Four 20 mm square posts with M5 end threads, at (±50, -169) and (±150, 0) mm from the hatch's upright axis (y to the front), need a top plate that ties them together and carries the covers of a delivery robot, 3,000 a year. It holds an 8 mm pivot bush on the axis, M4 shell screws at (±173, ±92) and (0, 196), M4 lid screws at (±125, ±115), and at (±188, -14) the M5 screws of two steel hangers, inner faces at x = ±200.5 with a 3 mm bend radius, each of which lifts with 260 N. Three M3 door screws at radius 174, bearings 55, 90 and 125 degrees from +x, are driven from above through it, a cable with a 30 mm grommet passes at (0, -160), the shell's inner radius is 215, its moulded tabs thicken outward along y, by 0.7 degrees a face, from 4 mm beyond their screws, and a display stands behind y = -206.

Most of what arrives here is a screw from above, so the plate itself should be the nut.

- **Process:** 5 mm aluminium 5052-H32, laser-cut, tapped M4 and M5, with the pivot hole reamed to 8 for the bush.
- **Thickness:** 5 mm gives an M5 one diameter of thread. A lifted hanger pulls 52 mm outside its post: 260 × 52 = 13.5 N m. Over a strip 80 wide that is 41 MPa.
- **Outline:** a disc of radius 205 stays 10 mm inside the shell. It is cut at y = -190 to clear the display by 16, and at x = ±197 so that the hangers' bends don't ride on its edge.
- **Notches:** 28 wide, starting 7 mm beyond each shell screw. The moulded tabs grow thicker from 4 mm on, but in those 3 mm their underside drops only 0.04 mm, which the screw presses flat.
- **Access:** three 11 mm holes let the door's M3 screws and their key through.

CAD program (OpenSCAD, mm):

```openscad
// Head plate.

$fn = 96;

FAR = 300;  // a distance from the axis that lies outside the robot
CLEAR_M5 = 5.5;  // clearance hole, ISO 273 medium
TAB_W = 24;
TAB_NOSE = 7;
RELIEF_L = 60;
EAR_SCREW_Y = -14;
HANGER_X = 203.5;
HANGER_T = 3;
HANGER_SCREW_X = 188;
PLATE_T = 5;
HEAD_R = 205;
HEAD_BACK_Y = -190;
POST_W = 20;
ACCESS_D = 11;
GROMMET_HOLE = 30;
DOOR_SCREW_R = 174;
PIVOT_BUSH_D = 8;

// 20.7 inch module, VESA 100
PANEL = [282, 13, 482];
PANEL_Y = -219;
CASE = [220, 27, 170];
VESA = 100;

function polar(radius, bearing) = radius * [cos(bearing), sin(bearing)];

function pair(x, y) = [[-x, y], [x, y]];

function grid(pitch_x, pitch_y) =
    [for (j = [-1, 1], i = [-1, 1]) [i * pitch_x / 2, j * pitch_y / 2]];

// The same points on the back half.
function behind(points) = [for (p = points) -p];

UPRIGHT_Y = PANEL_Y + PANEL[1] + CASE[1] + POST_W / 2;
UPRIGHTS = concat(pair(VESA / 2, UPRIGHT_Y), pair(150, 0));
HANGER_SCREWS = pair(HANGER_SCREW_X, EAR_SCREW_Y);
HEAD_TABS = [for (a = [28, 152, 90]) polar(196, a)];
BACK_HEAD_TABS = behind([HEAD_TABS[0], HEAD_TABS[1]]);
LID_CUPS = grid(250, 230);
DOOR_TABS = [for (a = [55, 90, 125]) polar(DOOR_SCREW_R, a)];
RISER = [0, -160];  // the touch screen's cable climbs here

// Round holes at the points; a tapped hole has its thread's size.
module pierce(points, diameter) {
    for (p = points)
        translate(p)
            circle(d = diameter);
}

// Notches behind the seat of each shell tab, where the tab thickens.
module relieve(points) {
    for (p = points)
        translate([p[0], p[1] + sign(p[1]) * (TAB_NOSE + RELIEF_L / 2)])
            offset(r = 1.5)
                offset(delta = -1.5)
                    square([TAB_W + 4, RELIEF_L], center = true);
}

// A disc that is cut off straight at the back.
module disc(radius, back_y) {
    difference() {
        circle(radius, $fn = 720);
        translate([-FAR, back_y - FAR])
            square([2 * FAR, FAR]);
    }
}

linear_extrude(height = PLATE_T)
    difference() {
        intersection() {
            disc(HEAD_R, HEAD_BACK_Y);
            square([2 * (HANGER_X - 2 * HANGER_T - 0.5), 2 * FAR], center = true);
        }
        relieve(concat(HEAD_TABS, BACK_HEAD_TABS));
        pierce([[0, 0]], PIVOT_BUSH_D);
        pierce(UPRIGHTS, CLEAR_M5);
        pierce(DOOR_TABS, ACCESS_D);
        pierce([RISER], GROMMET_HOLE);
        pierce(concat(HEAD_TABS, BACK_HEAD_TABS, LID_CUPS), 4);
        pierce(HANGER_SCREWS, 5);
    }
```
